On top of a dispensing head's upright base plate, 134 mm wide and 12 mm thick, this piece holds the upper end of a vertical ball screw and its motor, and joins them by a 180 mm belt on two 20-tooth, 3 mm pulleys. From the plate's middle and front face, the screw's axis is 26 mm right and 14 ahead, and the motor's is 60 mm behind it; the screw runs in a bearing pair of 22 x 14 mm, clamped from below, and pushes or pulls with up to 1,020 N. The motor hangs down and has a 40 mm flange 5 mm thick, a 30 mm pilot, M4 holes on a 46 mm circle and a shaft 25 mm long, the pulleys start 21 mm above the plate, and 200 are needed a year; workshop dust must stay out of the belt, and a technician must be able to tension it. A lid 12 mm thick, hollowed 8 mm from below, closes the top with four M4 screws. Two clips for cables and air lines are held on the back by M4 screws, 54 mm either side of the plate's middle and 8 above the plate.

Screw and motor axes have to stay parallel under belt tension, so one solid block carries both. At 200 a year it is milled from 6061, with bearing seat, motor seat and dowel holes cut in one set-up.

The block is 134 x 112 x 32 mm with a 16 mm floor. The bearing seat is 13.2 mm deep, so the pair stands 0.8 mm proud and its retainer grips it. The 2.8 mm shoulder above takes upward thrust: 1,020 N over π x 22 x 2.8 mm² is 5 MPa.

Upward thrust also tips the block about the plate's rear edge. Three M5 screws, 6 mm from that edge, then share 1,020 x 26 / 6 = 4,400 N. The right-hand one, nearest the ball screw, takes the most, about 2.9 kN, still within its preload.

The motor is sunk 10 mm into the floor. Without that, its shaft would reach only 4 mm into the pulley. Slots let it move 2 mm each way to tension the belt, and two holes in the right wall reach the pulleys' set screws. These holes are 5.5 mm wide and, left open, would let dust in to the belt, so a removable rubber plug is pushed into each once the set screws are tight. The wall is 12 mm thick, too deep for a plug that snaps in behind a thin panel, so these have ribs that grip inside the hole. The parts list still lacks them: two for each housing must be added before the housing is made.

CAD program (FreeCAD, mm):

```python
"""Belt housing. The motor slides in slots to tension the belt; a key reaches both pulleys' set screws through the right wall, where a ribbed rubber plug then shuts each hole against dust."""

import math
import FreeCAD as App
import Part
from FreeCAD import Vector

PITCH = {3: 0.5, 4: 0.7, 5: 0.8, 6: 1, 8: 1.25, 10: 1.5, 16: 2}
CLEAR = {3: 3.4, 4: 4.5, 5: 5.5, 6: 6.6}
LEAD_IN = 0.4
MODULE_W = 134
BLOCK_H = 28
DOWEL_PRESS = 4.98
PROUD = 0.8  # a fixed bearing pair stands out of its seat, so that the retainer grips even one that is 0.5 narrow
Z_BASE_T = 12
Z_SCREW_X = 26
Z_SCREW_Y = -BLOCK_H / 2
HOUSING_FRONT = -34
HOUSING_BACK = 78
HOUSING_H = 32
HOUSING_FLOOR = 16
POCKET_W, POCKET_WALL, MOTOR_SINK = 110, 3, 10
HOUSING_SCREWS, HOUSING_PINS = ([(x, Z_BASE_T / 2) for x in xs] for xs in ((-36, -4, 45), (-47, 34)))
LID_SCREWS = [(x, y) for x in (-61, 61) for y in (-22, 66)]
Z_PAIR_D = 22
Z_PAIR_W = 14
Z_RETAINER_HOLES = [(x, y) for x in (-15, 15) for y in (-7, 7)]
BELT_SPAN = 60
PULLEY_Z = 21
SET_SCREW_Z = 4
Z_PILOT_D = 30
Z_MOTOR_CIRCLE = 46
Z_MOTOR = 40
RISER_X = 42
P_CLIP_Z = 8
P_CLIP_EYE = 12

UP = Vector(0, 0, 1)
DOWN = Vector(0, 0, -1)


def circle_of(diameter, start=45):
    return [(diameter / 2 * math.cos(math.radians(a)), diameter / 2 * math.sin(math.radians(a))) for a in range(start, start + 360, 90)]


def shifted(points, dx, dy):
    return [(x + dx, y + dy) for x, y in points]


def level(points, z):
    return [Vector(x, y, z) for x, y in points]


def front(points, y):
    return [Vector(x, y, z) for x, z in points]


def side(points, x):
    return [Vector(x, y, z) for y, z in points]


def block(x0, x1, y0, y1, z0, z1):
    return Part.makeBox(x1 - x0, y1 - y0, z1 - z0, Vector(x0, y0, z0))


def window(point, width, height, z, length, radius):
    x, y = point
    box = block(x - width / 2, x + width / 2, y - height / 2, y + height / 2, z, z + length)
    upright = [e for e in box.Edges if e.BoundBox.ZLength > length / 2]
    return box.makeFillet(radius, upright)


def holes(points, direction, diameter, length):
    return [Part.makeCylinder(diameter / 2, length, p, direction) for p in points]


def blind_taps(points, direction, size, length):
    return (holes(points, direction, size, length)
            + holes(points, direction, size - PITCH[size], length + 3 * PITCH[size]))


def slots(points, overall, width, length):
    """Slots along y, from the underside up."""
    r = width / 2
    s = (overall - width) / 2
    shapes = []
    for x, y in points:
        a, b = Vector(x + r, y - s, 0), Vector(x + r, y + s, 0)
        c, d = Vector(x - r, y + s, 0), Vector(x - r, y - s, 0)
        wire = Part.Wire([
            Part.LineSegment(a, b).toShape(),
            Part.Arc(b, Vector(x, y + s + r, 0), c).toShape(),
            Part.LineSegment(c, d).toShape(),
            Part.Arc(d, Vector(x, y - s - r, 0), a).toShape(),
        ])
        shapes.append(Part.Face(wire).extrude(Vector(0, 0, length)))
    return shapes


screw = [(Z_SCREW_X, Z_SCREW_Y)]
motor = [(Z_SCREW_X, Z_SCREW_Y + BELT_SPAN)]

part = block(-MODULE_W / 2, MODULE_W / 2, HOUSING_FRONT, HOUSING_BACK, 0, HOUSING_H)

# belt room
cutters = [window((0, (HOUSING_FRONT + HOUSING_BACK) / 2), POCKET_W, HOUSING_BACK - HOUSING_FRONT - 2 * POCKET_WALL, HOUSING_FLOOR, HOUSING_H, 6)]

# bearing seat with its lead-in
cutters += holes(level(screw, 0), UP, Z_PAIR_D, Z_PAIR_W - PROUD)
cutters.append(Part.makeCone(Z_PAIR_D / 2 + LEAD_IN, Z_PAIR_D / 2, LEAD_IN, Vector(Z_SCREW_X, Z_SCREW_Y, 0)))
cutters += holes(level(screw, 0), UP, Z_PAIR_D - 4, HOUSING_FLOOR)

# motor seat and its slots
cutters.append(window(motor[0], Z_MOTOR + 5, Z_MOTOR + 9, 0, MOTOR_SINK, 6))
cutters += slots(motor, Z_PILOT_D + 4.4, Z_PILOT_D + 0.4, HOUSING_FLOOR)
cutters += slots(shifted(circle_of(Z_MOTOR_CIRCLE), *motor[0]), CLEAR[4] + 4, CLEAR[4], HOUSING_FLOOR)

# screws, pins and key holes
cutters += holes(level(HOUSING_SCREWS, 0), UP, CLEAR[5], HOUSING_FLOOR)
cutters += holes(level(HOUSING_PINS, 0), UP, DOWEL_PRESS, HOUSING_FLOOR)
cutters += holes(side([(Z_SCREW_Y + y, PULLEY_Z + SET_SCREW_Z) for y in (0, BELT_SPAN)], MODULE_W / 2), Vector(-1, 0, 0), CLEAR[5], (MODULE_W - POCKET_W) / 2)
cutters += holes(level(shifted(Z_RETAINER_HOLES, Z_SCREW_X, Z_SCREW_Y), 0), UP, 3, HOUSING_FLOOR)
cutters += blind_taps(level(LID_SCREWS, HOUSING_H), DOWN, 4, 10)
cutters += blind_taps(front([(s * (RISER_X + P_CLIP_EYE), P_CLIP_Z) for s in (-1, 1)], HOUSING_BACK), Vector(0, -1, 0), 4, 8)

for cutter in cutters:
    part = part.cut(cutter)

result = part.removeSplitter()
Part.show(result)
```
